Two slide switches on a toy, one for language and one for power, have levers too short to reach through the shell. Design one finger piece that serves both.

Take the switch's mounting plate as zero. The lever is 3 x 3 mm and ends 5 mm above it. The shell's inner land is at 6.2 mm and its outer face at about 11.5 mm. The slot is 6.8 mm high with 3.1 mm corner radii, and narrows slightly outward. It is 12.8 mm long where the lever travels 4 mm, and 14.8 mm where it travels 6 mm. The land reaches 1.6 mm beyond the slot. Screw bosses stand in line with the travel, 7.3 mm (language) or 8.3 mm (power) from its middle.

A child slides it with about 3 N and will try to pull it out; it must stay in. It should stand about 1 mm proud. With two in each toy, we need 200,000 a year.

A piece this small, with a blind socket and a collar, is moulded in one shot. ABS grips the lever without glue.

The body is 8.4 x 6.4 mm at its foot and tapers slightly to the tip, which stands at 12.4 mm, about 1 mm proud. The shorter slot leaves 12.8 - 8.4 - 4 = 0.4 mm over the travel, so the switch sets the end positions and not the slot.

Wings above and below make the foot 9.2 mm high. They end at 6.05 mm, 0.15 mm behind the shell's land, and overlap it by 1.1 mm on each side. A pull therefore ends on the shell, not on the lever.

The socket starts at 3.06 mm square and tapers to just under 3 mm at the lever's end, so it goes on easily and finishes tight. It runs on to 1.8 mm from the tip, which keeps the plastic from sinking. The tip's edge is rounded by 1.5 mm for the finger.

The model, in CadQuery:

```python
"""Knob. It stands on the switch's plate, y = 0, and points to -y."""

import cadquery as cq

DRAFT, PIN_DRAFT = 1, 0.6
KNOB_SIZE = (8.2, 6.2)
SWITCH_LEVER = (3, 5)
KNOB_SEAT = 6.2
KNOB_H = 12.4

(wide, high), lever = KNOB_SIZE, SWITCH_LEVER[0] / 2
base = cq.Workplane("XZ", origin=(0, -0.15, 0))

grip = cq.Sketch().rect(wide + 2 * 0.1, high + 2 * 0.1).vertices().fillet(2.7 + 0.1)
foot = cq.Sketch().rect(wide - 2 * 0.6, high + 2 * 1.5).vertices().fillet(1)

knob = (
    base.placeSketch(grip)
    .extrude(KNOB_H - 0.15, taper=PIN_DRAFT)
    .faces("<Y")
    .edges()
    .fillet(1.5)
)
knob = knob.union(base.placeSketch(foot).extrude(KNOB_SEAT - 2 * 0.15, taper=DRAFT))
knob = knob.cut(
    base.rect(2 * (lever + 0.03), 2 * (lever + 0.03)).extrude(KNOB_H - 1.8 - 0.15, taper=PIN_DRAFT)
)

result = knob
```
